Each of the two largest joints in a robot arm needs a body (2,000 a year) that holds gear and motor on one axis, z, and passes 130 N m peak to a side port along x at z = 0. It seats a roller bearing (100 mm, z = −56.5, twelve M4 on 92 mm), ring gear (85 mm, −34, twelve M4 on 75 mm), lip seal (32 × 4 mm, −34), ball bearing (37 × 7 mm, −29.5), 70 mm stator (−21 to −3) and, at +5, a plate under six M3 studs at 50 mm radius, 34°, 90°, 146°, 214°, 270° and 326° from the port. A 118 mm collar turns past its end at −69.6; a removable cap closes the other end against splashes, over a board at z = 32; the port takes a 104 mm spigot to x = 61, with twelve radial M4 at x = 71.65, a 3 mm dowel at z = −49, and the wires.

Wires must pass from the port around the motor to the board, so the body needs a hollow, which widens behind the port's mouth where no straight tool can reach. A sand core in a gravity die makes it, in A356, with 1.5 mm of stock on the seats.

The outside is a 118 mm barrel, flush with the turning collar. Cast walls are 4 mm around the ring gear and 3.5 mm around the stator. An 8 mm rib stands under each stud. The core stops at z = −42.5, which leaves 3.7 mm beyond the roller bearing's drilled holes. From the ring gear's wall to the stator's the hollow slopes in between z = −26 and −22, which leaves 2.7 mm beyond the ring gear's drilled holes. A slope 2 mm farther from the cap would leave only 0.9 mm; a shifted core can use that up, and the drill then opens the grease chamber to the wires.

The seats of roller bearing, ring gear and lip seal step down in diameter from the output end, so they can be bored in one set-up; those of ball bearing and stator open toward the cap.

The cap's rim slants 15°. It reaches z = 62 beside the port, above the port's 58.7 mm radius, and drops to 31 opposite, which bares the board's edge. A rebate in the rim takes the cap's lip, so knocks go into the casting. The back has a 0.5 mm sunk panel.

The model, in CadQuery:

```python
"""Shoulder housing."""

import math
import cadquery as cq

STOCK = 1.5  # machining stock on castings
CAST_WALL, MOUTH_WALL, BARREL_WALL, RIB = 4, 3, 3.5, 8
SEAM_DRAW = 0.05  # a collar's countersinks lie this much deeper than the spigot's threads, and so draw it onto its shoulder
BOND = 0.02
LEAD_IN = 0.4
RIM_ANGLE = 15  # slant of the seam between housing and cap
RIM_SLOPE = math.tan(math.radians(RIM_ANGLE))
PORT_STEP, PANEL_DEPTH, PANEL_TIP_R = 0.3, 0.5, 1.5  # the port's radius under the barrel's; the sunk panel on the back
SEAM_GAP = 0.6
LEDGE = 6
REBATE = 1.5
REBATE_DEPTH = 3.8
LEAD_SLOT = 10
PITCH = {3: 0.5, 4: 0.7}
CLEARANCE = {4: 4.5}
SUNK_HEAD = {4: 8.96}  # ISO 10642
HEAD_BELOW = 0.1  # a seam screw's head under the collar's skin
DOWEL_PROUD = 2.5

# z is the joint's axis, from the output (-z) to the cap; the side port lies along +x
d, edge, port, ring, blend = 118, 69, 65, 13, 8
rim, top = 46.5, 73
post_r, post_angles, post_m, post_stud = 50, (34, 90, 146, 214, 270, 326), 3, 10
panel_tip, panel_back = (-31, 22), (-19, 15)
ring_wall, spigot, port_sink, shoulder, dowel = 2.5, 104, 4, 6, 3
seam_screw_count, seam_screw_m = 12, 4
roller_d = 100
roller_screw_count, roller_screw_m, roller_screw_length, roller_screw_circle = 12, 4, 16, 92
ring_gear, ring_gear_width = 85, 10
gear_screw_count, gear_screw_m, gear_screw_length, gear_screw_circle = 12, 4, 16, 75
front_d, front_width = 37, 7  # bearing 6805
seal, seal_width = 32, 4
stator, stack, winding = 70, 18, 5
core_floor, core_gap, core_side = -42.5, -42.5, 0

r = d / 2
collar_r = r - ring_wall
socket_r = spigot / 2
throat_r = socket_r - shoulder
mouth_r = r - MOUTH_WALL
rebate_r = mouth_r + REBATE
hub_r = front_d / 2 + 3
# stations along the axis, from the output to the cap
z_web = -34
z_roller_flange = -edge + roller_screw_m + 0.5
z_ledge = z_roller_flange + roller_screw_length / 2
z_front_bearing = z_web + seal_width + 0.5
z_hub = z_front_bearing + front_width - 0.5
z_stack = z_front_bearing + front_width + 1.5
z_floor = z_stack - winding - 1
z_rear_bearing = z_stack + stack + 1
z_pilot = z_rear_bearing + winding
z_deck = z_pilot + 2
z_posts = 10

# half sections at the port: radius along -z, height along +x
PORT_SEAM = cq.Plane(origin=(port, 0, 0), xDir=(0, 0, -1), normal=(0, -1, 0))


def polar(r, angle):
    return (r * math.cos(math.radians(angle)), r * math.sin(math.radians(angle)))


def chamfered(corners):
    """The corners of a closed outline; one given as (r, z, size) is broken by that size."""
    points = []
    for before, corner, after in zip(corners[-1:] + corners[:-1], corners, corners[1:] + corners[:1]):
        if len(corner) == 2:
            points.append(corner)
            continue
        for other in (before, after):
            share = corner[2] / math.dist(corner[:2], other[:2])
            points.append((corner[0] + share * (other[0] - corner[0]), corner[1] + share * (other[1] - corner[1])))
    return points


def turned(points, plane="XZ"):
    """A round piece from its half section, given as (radius, z) corners."""
    return cq.Workplane(plane).polyline(points).close().revolve(360, (0, 0, 0), (0, 1, 0))


def spaced(count):
    """Evenly spaced angles that straddle the start."""
    return [180 / count + k * 360 / count for k in range(count)]


def bolt_circle(count, circle, z):
    return cq.Workplane("XY", origin=(0, 0, z)).polarArray(circle / 2, 180 / count, 360, count)


def tapped(mouths, m, depth, way=1):
    """Threads and their core holes, from the mouths up (way 1) or down (way -1)."""
    threads = mouths.circle(m / 2).extrude(way * depth)
    cores = mouths.circle((m - PITCH[m]) / 2).extrude(way * (depth + 1.6 * PITCH[m]))
    return threads.union(cores)


def rim_slab(lift, height):
    """A wide slab along the slanted rim, from a lift over it."""
    plane = cq.Plane(origin=(0, 0, rim), xDir=(1, 0, RIM_SLOPE), normal=(-RIM_SLOPE, 0, 1))
    return cq.Workplane(plane).workplane(offset=lift).rect(4 * d, 4 * d).extrude(height)


def housing_skin():
    """Barrel and port with their blend and the sunk panel, longer than the housing."""
    tip_x, tip_z = panel_tip
    back = [(tip_x + (-r - tip_x) * 1.2, tip_z + (z - tip_z) * 1.2) for z in reversed(panel_back)]
    panel = (
        cq.Workplane("XZ", origin=(0, r, 0))
        .polyline([panel_tip, *back]).close()
        .extrude(2 * r)
        .edges(">X").fillet(PANEL_TIP_R)
        .cut(cq.Workplane("XY").cylinder(d, r - PANEL_DEPTH))
    )
    return (
        cq.Workplane("XY").cylinder(2 * d, r)
        .rotate((0, 0, 0), (0, 0, 1), 180)
        .union(cq.Workplane("YZ").circle(r - PORT_STEP).extrude(d))
        .edges().filter(lambda e: e.geomType() not in ("LINE", "CIRCLE"))
        .fillet(blend)
        .cut(panel)
    )


def housing_room():
    """The cored hollow: gear chamber, motor chamber, the cable way round them and the port."""
    deck, barrel_r, inside_r = z_deck + STOCK, stator / 2 + BARREL_WALL, r - CAST_WALL
    ledge = -port_sink - LEDGE
    room = turned(chamfered([
        (0, core_side - port), (inside_r - 1.5, core_side - port), (inside_r - 1.5, ledge, 2), (0, ledge)]), PORT_SEAM)
    room = room.intersect(
        cq.Workplane("XY", origin=(0, 0, core_floor)).box(2 * d, 2 * d, 2 * d, centered=(True, True, False)))
    room = room.union(turned(chamfered([(0, core_gap), (inside_r, core_gap, 1), (inside_r, d), (0, d)])))
    room = room.union(turned([
        (0, ledge), (throat_r, ledge), (throat_r, STOCK - port_sink), (socket_r - STOCK, STOCK - port_sink),
        (socket_r - STOCK, ring + 5), (0, ring + 5)], PORT_SEAM))
    gear_r = ring_gear / 2 + CAST_WALL
    # the slope between the two walls stays clear of the ring gear's drilled holes, even if the core shifts
    room = room.cut(turned([
        (0, -edge), (gear_r, -edge), (gear_r, z_floor + 1), (barrel_r, z_floor + 5), (barrel_r, deck), (0, deck)]))

    # a rib under each post
    base = cq.Workplane("XY", origin=(0, 0, core_floor))
    ribs = base.circle(barrel_r - 0.1).extrude(deck - core_floor)
    for angle in post_angles:
        rib = cq.Workplane("XY", origin=(0, 0, core_floor)).box(r - 2, RIB, deck - core_floor, centered=(False, True, False))
        ribs = ribs.union(rib.rotate((0, 0, 0), (0, 0, 1), angle))
    ribs = (
        ribs.edges("|Z")
        .filter(lambda e: math.hypot(e.Center().x, e.Center().y) < barrel_r and abs(e.Center().y) > 1)
        .fillet(2.5)
    )
    room = room.cut(ribs)

    room = room.union(
        cq.Workplane("XY", origin=(stator / 2, 0, z_stack + stack))
        .box(4 * BARREL_WALL - 3, LEAD_SLOT, 12, centered=(True, True, False)))
    return room.union(turned(chamfered([
        (0, -edge - 5), (roller_d / 2 - STOCK, -edge - 5), (roller_d / 2 - STOCK, z_ledge - STOCK, 1), (ring_gear / 2 - STOCK, z_ledge - STOCK),
        (ring_gear / 2 - STOCK, z_web - STOCK, 1), (seal / 2 - STOCK, z_web - STOCK), (seal / 2 - STOCK, z_hub), (hub_r, z_hub),
        (hub_r, z_floor, 0.8), (stator / 2 - STOCK, z_floor, 0.8), (stator / 2 - STOCK, deck + 1), (0, deck + 1)])))


# the skin between the output end, the rim and the port's end
port_end = port + ring - SEAM_GAP + STOCK
housing = (
    housing_skin()
    .intersect(cq.Workplane("XY", origin=(-d, 0, -edge)).box(d + port_end, 2 * d, 3 * d, centered=(False, True, False)))
    .cut(rim_slab(0, 2 * d))
    .cut(housing_room())
)

# seats of roller bearing, ring gear, lip seal, rotor bearing and stator, and the mouth
seat = (front_d + BOND) / 2
housing = housing.cut(turned(chamfered([
    (0, -edge - 1), (r, -edge - 1), (r, -edge), (roller_d / 2, -edge, LEAD_IN), (roller_d / 2, z_ledge), (ring_gear / 2, z_ledge, LEAD_IN),
    (ring_gear / 2, z_web), (seal / 2, z_web), (seal / 2, z_front_bearing), (seat, z_front_bearing),
    (seat, z_hub - LEAD_IN), (seat + LEAD_IN + 0.5, z_hub + 0.5), (seat + LEAD_IN + 0.5, z_stack), (stator / 2, z_stack),
    (stator / 2, z_deck, LEAD_IN), (mouth_r, z_deck), (mouth_r, top), (0, top)])))

# the cap's rebate, to a depth under the rim
housing = housing.cut(
    cq.Workplane("XY").circle(rebate_r).extrude(top).intersect(rim_slab(-REBATE_DEPTH, REBATE_DEPTH + 1)))

# what is turned away from the casting to leave the port's collar
tip = ring - SEAM_GAP
housing = housing.cut(turned(chamfered([
    (r + 5, 0), (collar_r, 0), (collar_r, tip), (socket_r, tip, LEAD_IN), (socket_r, -port_sink),
    (0, -port_sink), (0, ring + 5), (r + 5, ring + 5)]), PORT_SEAM))

# roller bearing screws, ring gear screws and posts
roller_mouths = bolt_circle(roller_screw_count, roller_screw_circle, z_ledge)
housing = housing.cut(tapped(roller_mouths, roller_screw_m, roller_screw_length / 2 + 1.2))
gear_mouths = bolt_circle(gear_screw_count, gear_screw_circle, z_web)
housing = housing.cut(tapped(gear_mouths, gear_screw_m, gear_screw_length - ring_gear_width + 1.5))
posts = cq.Workplane("XY", origin=(0, 0, z_deck)).pushPoints([polar(post_r, a) for a in post_angles])
housing = housing.cut(tapped(posts, post_m, post_stud - (z_posts - z_deck) + 1, way=-1))

# collar screws
screw_r = CLEARANCE[seam_screw_m] / 2
sink_r = SUNK_HEAD[seam_screw_m] / 2 + HEAD_BELOW
screw = (
    cq.Workplane("XZ", origin=(port + ring / 2 + 0.15 - SEAM_DRAW, 0, 0))
    .polyline([
        (0, collar_r + 0.1), (sink_r + 0.1, collar_r + 0.1), (screw_r, collar_r + screw_r - sink_r),
        (screw_r, socket_r - 0.5), (0, socket_r - 0.5)])
    .close()
    .revolve(360, (0, 0, 0), (0, 1, 0))
)
for angle in spaced(seam_screw_count):
    housing = housing.cut(screw.rotate((0, 0, 0), (1, 0, 0), angle))

# collar dowel
housing = housing.cut(
    cq.Workplane("YZ", origin=(port - port_sink, 0, -(socket_r - shoulder / 2)))
    .circle((dowel + 0.2) / 2)
    .extrude(-(DOWEL_PROUD + 0.5)))

result = housing
```
